Power cords should run beside an overhead cable runway, not on it. This hook carries them along the outside of one rail; two a rack, 4,000 a year, indoors.

The rail is flat bar, 38 mm high, with 8 mm holes at mid-height. One M6 bolt through such a hole fixes the hook; take that point on the rail's outer face as the datum. Nothing may stand above the rail's top edge within 100 mm of the rail, since cords are laid in from above and from the runway side.

The hook holds up to 5 kg of cords, each up to 16 mm thick, in a space about 140 mm wide and 80 mm high. Cords must not be pinched in a corner. The hook should also be earthed through the rail.

The cords come in over the rail, so the hook's floor lies level with the rail's top, 19 mm above the bolt, and they slide across without a step. It is one strip, 25 x 4 mm: a tab on the rail, an arm reaching out 150 mm clear, and an end that rises 90 mm above the arm.

The outer corner is rolled to 32 mm inside, twice the thickness of a cord. Next to the rail the tab is bent on the brake with a 4 mm radius.

With 50 N at 75 mm the moment is 3.75 N m. In the full strip that is 56 MPa; through the 6.6 mm bolt hole it is 76 MPa, well within S235.

A single bolt keeps fitting quick, but only friction stops the hook from turning if cords are pulled along the rail. The strip is laser-cut, with 4 mm corners at the tip, tumbled and painted white, with a bare seat on the rail for earthing.

The part in OpenSCAD (millimetres):

```openscad
// Cord hook. Bolted to the rail's face at the origin.

$fn = 96;

M6_HOLE = 6.6;
RAIL_H = 38;
HOOK_W = 25;
HOOK_T = 4;
HOOK_REACH = 152;
HOOK_RISE = 92;
HOOK_R = 32;
CORNER_R = 4;
eps = 0.01;

mid = HOOK_T / 2;
top = (RAIL_H - HOOK_T) / 2;
r = HOOK_R + mid;
bend = HOOK_T + mid;
// centre of the bend between the tab and the arm
bend_y = -mid - bend;
bend_z = top - bend;
// centre of the hook's arc
arc_y = r - HOOK_REACH;
arc_z = top + r;

// points of a quarter arc from angle a0 to a1
function arc(centre, radius, a0, a1) =
    let (steps = $fn / 4)
    [for (i = [0 : steps])
        let (a = a0 + (a1 - a0) * i / steps)
        centre + radius * [cos(a), sin(a)]];

// side view, y to the right and z up
module profile() {
    polygon(concat(
        [[0, -HOOK_W / 2]],
        arc([bend_y, bend_z], bend + mid, 0, 90),
        arc([arc_y, arc_z], r - mid, 270, 180),
        [[mid - HOOK_REACH, top + HOOK_RISE],
         [-mid - HOOK_REACH, top + HOOK_RISE]],
        arc([arc_y, arc_z], r + mid, 180, 270),
        arc([bend_y, bend_z], bend - mid, 90, 0),
        [[-HOOK_T, -HOOK_W / 2]]
    ));
}

// waste outside the rounded corner at the hook's tip, on the +x side
module tip_corner() {
    translate([HOOK_W / 2 - CORNER_R, mid - HOOK_REACH + eps, top + HOOK_RISE - CORNER_R])
        rotate([90, 0, 0])
            linear_extrude(HOOK_T + 2 * eps)
                difference() {
                    square(CORNER_R + eps);
                    circle(CORNER_R);
                }
}

module hook() {
    difference() {
        rotate([90, 0, 90])
            linear_extrude(HOOK_W, center = true)
                profile();

        tip_corner();
        mirror([1, 0, 0]) tip_corner();

        // bolt hole
        translate([0, eps, 0])
            rotate([90, 0, 0])
                cylinder(h = HOOK_T + 2 * eps, d = M6_HOLE);
    }
}

hook();
```
